This part guides and preloads the drive of a piezo stage: a fixed frame and a carriage that moves 8 µm along y without friction. Datum: centre of the underside.

- Base: two lands at y = ±11, M2 screws from below at (±5, ±11).
- Top plate: sits on the carriage at height 7, M2 screws at (±10, ±3). Its boss, 27.6 across, hangs with its underside at 7.4, inside the frame.
- Drive: a piezo stack with end seats, 12.5 long and 5.2 wide, axis at height 3.5. It pushes towards -y with an R2 steel dome. Behind it is an M3 x 0.25 screw, 6 long. Keep at least 80 N of squeeze from -20 to 80 °C.
- A 3 x 6 mm dowel must stop a forward shove before anything yields.

Mounting screws with 3.8 mm heads pass on a 25 mm square outside it. The load is 0.8 kg. We need 300 a year.

Frictionless motion of 8 µm calls for bending leaves, and cutting them in one piece with frame and carriage leaves no joint to slip. Four leaves, 0.7 x 7.2 x 7 mm, give 4Ebt³/L³ = 1.8 N/µm with rigid roots, and I estimate 1.5 in practice. Bent 75 µm, they squeeze the stack with about 110 N. Heat takes some 15 µm off, leaving 90 N.

The dowel's seat is placed for a 0.14 mm gap. Even there the leaves bear 3Etδ/L² = 407 MPa, so I choose aluminium 7075-T6, which yields near 500.

The blank is milled, tapped and anodised while solid, with the threads and the faces that meet the lands masked bare for earth. The wire then cuts 0.7 mm slots with R0.3 roots, from four start holes, one of them inside the dowel's seat. The bay is 8 x 12.8 mm, so the 12.5 mm drive drops in. Its front cone is the point of the preload thread's own tap drill, which puts both on one axis. A rim 0.8 wide and 1.4 high surrounds the boss.

The model, in build123d:

```python
"""Flexure body."""

from math import radians, tan
from build123d import *

M2 = (2, 0.4)
M3_FINE = (3, 0.25)
WIDTH, CORNER_CUT, EDGE_BREAK = 30, 8, 0.15
CORNER_R = 3
FRAME_GRID = (10, 22)
BODY_H = 8.4
LEAF_T, LEAF_L, LEAF_H, LEAF_PITCH = 0.7, 7.2, 7, 13
RIM = 0.8  # stands above the leaves, round the top plate's boss
CARRIAGE_W, SLOT, ROOT_R = 24, 0.7, 0.3
BAY_W, BAY_FRONT, BAY_BACK = 8, -4, 8.8  # room for the stack
START_D, START_OFFSET = 1.6, 0.4  # holes that thread the EDM wire
PIN_D = 3
PIN_SEAT_D = 2.99
STOP_GAP = 0.14
TOP_GRID = (20, 6)
FRONT_SEAT, PAD_SEAT = (M3_FINE[0] - M3_FINE[1], 118), (2, 120)  # drill points: diameter, angle
FRONT_SEAT_DEPTH, PAD_SEAT_DEPTH = (d / 2 / tan(radians(angle / 2)) for d, angle in (FRONT_SEAT, PAD_SEAT))
WINDOW_W, WINDOW_L = CARRIAGE_W + 2 * SLOT, LEAF_PITCH + LEAF_T + 2 * SLOT
PIN_Y = -(LEAF_PITCH + LEAF_T + PIN_D) / 2 - STOP_GAP
START_HOLES = [(side * (CARRIAGE_W / 2 - START_OFFSET), 0) for side in (-1, 1)]
START_HOLES += [((BAY_W - START_D) / 2 - START_OFFSET, 0), (0, PIN_Y)]


def corners(grid):
    return [(sx * grid[0] / 2, sy * grid[1] / 2) for sx, sy in ((-1, -1), (1, -1), (1, 1), (-1, 1))]


def octagon():
    with BuildSketch() as plan:
        Rectangle(WIDTH, WIDTH)
        chamfer(plan.vertices(), CORNER_CUT)
    return plan.sketch


def recess(gap=0):
    """The inside of the body's rim, less a gap."""
    with BuildSketch() as plan:
        add(octagon())
        offset(amount=-RIM - gap, kind=Kind.INTERSECTION)
        fillet(plan.vertices(), CORNER_R - gap)
    return plan.sketch


def flexure_slots():
    """The frame's window less the carriage, its spine and the leaves, with the stack's bay."""
    with BuildSketch() as plan:
        Rectangle(WINDOW_W, WINDOW_L)
        Rectangle(CARRIAGE_W, LEAF_PITCH - LEAF_T - 2 * SLOT, mode=Mode.SUBTRACT)
        Rectangle(WINDOW_W - 2 * LEAF_L, LEAF_PITCH, mode=Mode.SUBTRACT)
        with GridLocations(0, LEAF_PITCH, 1, 2):
            Rectangle(WINDOW_W, LEAF_T, mode=Mode.SUBTRACT)
        with Locations((0, BAY_FRONT)):
            Rectangle(BAY_W, BAY_BACK - BAY_FRONT, align=(Align.CENTER, Align.MIN))
    return plan.sketch


with BuildPart() as body:
    extrude(octagon(), BODY_H)
    chamfer(body.edges().filter_by(Plane.XY), EDGE_BREAK)
    extrude(Pos(0, 0, LEAF_H) * recess(), BODY_H - LEAF_H, mode=Mode.SUBTRACT)
    with BuildSketch() as slots:
        add(flexure_slots())
        fillet(slots.vertices(), ROOT_R)
        with Locations(START_HOLES):
            Circle(START_D / 2)
        with Locations((0, PIN_Y)):
            Circle(PIN_SEAT_D / 2)
    extrude(amount=BODY_H, mode=Mode.SUBTRACT)
    with Locations(corners(TOP_GRID) + corners(FRAME_GRID)):
        Hole(M2[0] / 2)
    with BuildSketch(Plane.XZ), Locations((0, LEAF_H / 2)):  # M3 x 0.25 preload thread at the back
        Circle(M3_FINE[0] / 2)
    extrude(amount=-WIDTH / 2, mode=Mode.SUBTRACT)
    with Locations(Plane.XZ.offset(-BAY_FRONT)), Locations((0, LEAF_H / 2)):  # the point of its tap drill
        Cone(FRONT_SEAT[0] / 2, 0, FRONT_SEAT_DEPTH, align=None, mode=Mode.SUBTRACT)

result = body.part
```
